Design the chassis floor of an indoor tray robot, 20 a year, carrying 785 N through M6 posts at (±90, ±120), (240, ±72) and (−266, ±55) mm from its centre, x forward. Below hang M10 castors at (213, ±120) with 26 mm trail, pivot blocks at (−115, ±85) with M6 screws 30 mm apart and a central 4 mm dowel, M6 buffers at (56, ±111) and an M4 wheel fork at (232 ±20, ±32); tyres 165 × 45 at (0, ±165), their arms and cables reaching in to y ±60, and castors swivelling at (−213, ±111) pass through, inside bowed shells of 586 × 392. On top sit M4 units at (−100 ±35, ±72), (190 ±25, −86) and (218 ±42, −165), an M4 terminal at (273, −166) that bonds the chassis to the battery's minus, a sliding battery with M4 holder feet at (−5, ±18) and (105, ±72) and a 30 × 2 gate tongue at x 203, and speakers at (140, ±150) on 42 mm squares, M3; panels screw on at (±103, ±183), M4.

The plate must join many units while wheels and castors cut deep into it. I laser-cut it from 4 mm S355 and powder-coat it. A flat plate needs no tooling, and 4 mm takes M3, M4 and M6 threads directly, so the units need no nuts underneath.

The outline is 582 × 388 mm, 2 mm or more inside the shells. Stepped bays clear the tyres and rockers, and the rear castor bays open to the edge so that the castors can swivel.

The neck that works hardest lies between the wheels, 116 mm wide and about 108 mm net of two threads. In reverse the front castors swing forward and bear 785 × 115/354 = 255 N with the load central. The neck then sees 255 × 239 − 392 × 90 = 25.7 N m, or about 90 MPa if the plate works alone.

The dowel holes are 0.1 mm free, since the dowels sit tight in the blocks. I plug them for coating, as 0.06 mm of powder on each wall would leave 3.98 mm for a 4 mm dowel. I plug the threads too, and mask a 12 mm circle round the bond's hole on top, so that its terminal lies on bare steel. The fork's screws are countersunk flush because the battery slides over them. Slots let the speakers sound downward.

The part in FreeCAD (millimetres):

```python
"""Bottom plate. x is forward and z is up from the floor under its centre; the plate lies at z = 87 to 91."""

import math
import FreeCAD as App
import Part
from FreeCAD import Vector

SIDES = (1, -1)  # left and right, or front and rear
CLEAR = {3: 3.4, 4: 4.5, 5: 5.5, 6: 6.6, 8: 8.5, 10: 10.5}  # clearance holes by thread
SHEET = 2
SHELL_HOLE = 5.5
DECK_X, DECK_Y, END_R, CORNER_R = 296, 199, 1900, 45
PANEL_LUG = (103, 183)
CASTOR_X = 213
CASTOR_Y = 120
CASTOR_H = 87
BOTTOM_T = 4
BOTTOM_OUT = -5
BOTTOM_Z = CASTOR_H + BOTTOM_T
SIDE_POST, FRONT_POST, REAR_POST = (90, 120), (240, 72), (-266, 55)  # the battery slides out between the front posts
WHEEL_BAY = [(14, 58, 8), (14, 88, 3), (35, 88, 6), (35, 119, 6), (54, 138, 6), (90, 138, 8), (90, 210)]  # half of it: cables, carrier, brake, tyre
CASTOR_BAY = [(-112, 93, 4), (-112, 130, 4), (-152, 130, 8), (-152, 210), (-310, 210), (-310, 80), (-268, 80, 8), (-245, 48, 20), (-180, 48, 20), (-152, 93, 8)]
PIVOT_X = -115
SLIDE_BUSH = (18, 12, 24, 1)
CARRIER_Y = 111
CARRIER_T = 30
BLOCK, BLOCK_SCREW, DOWEL = (46, 20, 50), 15, (4, 12)
DOWEL_HOLE = DOWEL[0] + 0.1
BLOCK_Y = CARRIER_Y - CARRIER_T / 2 - SLIDE_BUSH[3] - BLOCK[1] / 2
NOSE_STOP_X = 56
SILL_X = 232
FORK_SCREW = (20, 32)
FORK_SINK = 9.2
BATTERY = (190, 115, 72)
BATTERY_X = 105
HOLDER_SCREWS = [(-110, 18), (-110, -18), (0, 72), (0, -72)]
PAD_T = 3
PAD_SQUEEZE = 1
GATE_X = BATTERY[0] / 2 + PAD_T - PAD_SQUEEZE
GATE_TONGUE = 30
GATE_SLOT = 5
DRIVER_AT = (-100, 0)
DRIVER_SCREW = (35, 72)
CONTACTOR_AT = (190, -86)
CONTACTOR_SCREW = 25
FUSE_AT = (218, -165)
FUSE_SCREW = 42
BOND_AT = (273, -166)
SPEAKER_AT = (140, 150)
SPEAKER_PITCH = 42
CUT_Z, CUT_T = CASTOR_H - 1, BOTTOM_T + 2  # cutters stand 1 proud of both faces


def mirrored(x, y):
    """A point and its images across both middle planes."""
    return list(dict.fromkeys((a * x + 0, b * y + 0) for a in SIDES for b in SIDES))


def around(at, offsets):
    return [(at[0] + x, at[1] + y) for x, y in offsets]


def abreast(x, y):
    """A point and its image on the right side."""
    return [(x, s * y) for s in SIDES]


POSTS = mirrored(*SIDE_POST) + abreast(*FRONT_POST) + abreast(*REAR_POST)
CASTOR_AT = abreast(CASTOR_X, CASTOR_Y) + abreast(-CASTOR_X, CARRIER_Y)
BLOCKS = abreast(PIVOT_X, BLOCK_Y)
NOSE_STOPS = abreast(NOSE_STOP_X, CARRIER_Y)
BLOCK_SCREWS = [p for at in BLOCKS for p in around(at, mirrored(BLOCK_SCREW, 0))]
PANEL_SCREWS = mirrored(*PANEL_LUG)
SPEAKERS = abreast(*SPEAKER_AT)
SPEAKER_SCREWS = [p for at in SPEAKERS for p in around(at, mirrored(SPEAKER_PITCH / 2, SPEAKER_PITCH / 2))]
UNIT_SCREWS = around(DRIVER_AT, mirrored(*DRIVER_SCREW)) + around(CONTACTOR_AT, mirrored(CONTACTOR_SCREW, 0)) + around(FUSE_AT, mirrored(FUSE_SCREW, 0))
HOLDER_FEET = around((BATTERY_X, 0), HOLDER_SCREWS)
FORK_SCREWS = around((SILL_X, 0), mirrored(*FORK_SCREW))


def cutter(edges):
    """A prism through the plate on a closed run of edges at CUT_Z."""
    return Part.Face(Part.Wire(edges)).extrude(Vector(0, 0, CUT_T))


def outline(*corners):
    """A polygonal cutter; a third number rounds that corner."""
    points = [Vector(c[0], c[1], CUT_Z) for c in corners]
    ends, arcs = [], []
    for i, (p, c) in enumerate(zip(points, corners)):
        if len(c) == 2:
            ends.append((p, p))
            arcs.append(None)
            continue
        r = c[2]
        a = (points[i - 1] - p).normalize()
        b = (points[(i + 1) % len(points)] - p).normalize()
        half = a.getAngle(b) / 2
        start, end = p + a * (r / math.tan(half)), p + b * (r / math.tan(half))
        middle = p + (a + b).normalize() * (r / math.sin(half) - r)
        ends.append((start, end))
        arcs.append(Part.Arc(start, middle, end).toShape())
    edges = []
    for i, arc in enumerate(arcs):
        edges.append(Part.LineSegment(ends[i - 1][1], ends[i][0]).toShape())
        if arc:
            edges.append(arc)
    return cutter(edges)


def slot(x, y, length, width):
    """A cutter for a slot along y with round ends."""
    r = width / 2
    h = length / 2 - r
    a, b = Vector(x + r, y - h, CUT_Z), Vector(x + r, y + h, CUT_Z)
    c, d = Vector(x - r, y + h, CUT_Z), Vector(x - r, y - h, CUT_Z)
    return cutter([
        Part.LineSegment(a, b).toShape(),
        Part.Arc(b, Vector(x, y + length / 2, CUT_Z), c).toShape(),
        Part.LineSegment(c, d).toShape(),
        Part.Arc(d, Vector(x, y - length / 2, CUT_Z), a).toShape(),
    ])


def plan(out=0, z=0):
    """The outline of the robot's load deck, 592 x 398, grown by out, with sharp corners; this plate lies 5 inside it."""
    y, r = DECK_Y + out, END_R + out
    x = DECK_X - END_R + math.sqrt(r * r - y * y)
    edges = []
    for s in SIDES:
        edges.append(Part.Arc(Vector(s * x, -s * y, z), Vector(s * (DECK_X + out), 0, z), Vector(s * x, s * y, z)).toShape())
        edges.append(Part.LineSegment(Vector(s * x, s * y, z), Vector(-s * x, s * y, z)).toShape())
    return Part.Face(Part.Wire(edges))


def holes(points, d):
    """Cutters for round holes."""
    return [Part.makeCylinder(d / 2, CUT_T, Vector(x, y, CUT_Z)) for x, y in points]


gate = BATTERY_X + GATE_X + SHEET
plate = plan(BOTTOM_OUT, CASTOR_H).extrude(Vector(0, 0, BOTTOM_T))
upright = [e for e in plate.Edges if e.BoundBox.ZLength > BOTTOM_T / 2]
plate = plate.makeFillet(CORNER_R + BOTTOM_OUT, upright)

cutters = []
for corners in (WHEEL_BAY + [(-c[0], *c[1:]) for c in WHEEL_BAY[::-1]], CASTOR_BAY):
    cutters += [outline(*[(x, s * y, *r) for x, y, *r in corners]) for s in SIDES]
for x, y in SPEAKERS:  # sound slots
    cutters += [slot(x + 9 * (i - 1.5), y, 30, 5) for i in range(4)]
cutters.append(Part.makeBox(GATE_SLOT, GATE_TONGUE + 1, CUT_T, Vector(gate - GATE_SLOT, -GATE_TONGUE / 2 - 0.5, CUT_Z)))
cutters += holes(POSTS + BLOCK_SCREWS, CLEAR[6]) + holes(BLOCKS, DOWEL_HOLE) + holes(CASTOR_AT[:2], CLEAR[10]) + holes(PANEL_SCREWS, SHELL_HOLE)
cutters += holes(NOSE_STOPS, 6) + holes(UNIT_SCREWS + HOLDER_FEET + [BOND_AT], 4) + holes(SPEAKER_SCREWS, 3)  # these three tapped
cutters += holes(FORK_SCREWS, CLEAR[4])
plate = plate.cut(cutters)

sink = (FORK_SINK - CLEAR[4]) / 2  # depth of a 90 degree countersink
plate = plate.cut([Part.makeCone(FORK_SINK / 2, CLEAR[4] / 2, sink, Vector(x, y, BOTTOM_Z), Vector(0, 0, -1)) for x, y in FORK_SCREWS])  # flush, as the battery slides over them

result = plate
Part.show(result)
```
